Two coils of different phases share each slot of a 460 V motor, and something must part them along their whole length, end turns included: 94.5 mm. Along the slot's midline there is 12.6 mm from the back of the mouth to the floor, and the gap left between the two wrapped coils is 0.31 mm. The piece can go in only after the stator is closed, edgewise through a slot mouth 2.4 mm wide. Resin then fixes it, and it runs at 150 C. Twelve slots a motor make 60,000 a year.

A flat strip does the job, because the gap is flat and resin will hold it. I cut it on a steel-rule die from 0.25 mm card, a calendered aramid paper for 220 C. That fills the 0.31 mm gap with 0.03 mm free on each side, and the strip is stiff enough to push in by its edge.

The length is the coils' full 94.5 mm, so the end turns are parted too. The width is 12.5 mm: it ends 0.1 mm short of the slot's floor and level with the back of the mouth, so no wire can pass round either edge. Corners of 0.5 mm radius keep it from catching on the coils as it goes in.

The model, in CadQuery:

```python
"""Phase separator. Aramid paper between the two coils of a slot, over their whole length."""

import cadquery as cq

sheet_t, pack_sheets, packs = 0.5, 51, 3
sheets = pack_sheets * packs
stack_l = sheets * sheet_t
paper_t = 0.25
liner_proud = 3.5  # the paper liners round the coils stand out so far at each end of the stack
separator_from, separator_to = 29, 41.5
saddle_h = liner_proud
end_turn_h = 5.5
coil_l = stack_l + 2 * (saddle_h + end_turn_h)

separator = (
    cq.Workplane("XY")
    .rect(separator_to - separator_from, coil_l)
    .extrude(paper_t)
    .edges("|Z")
    .fillet(0.5)
)

result = separator
```
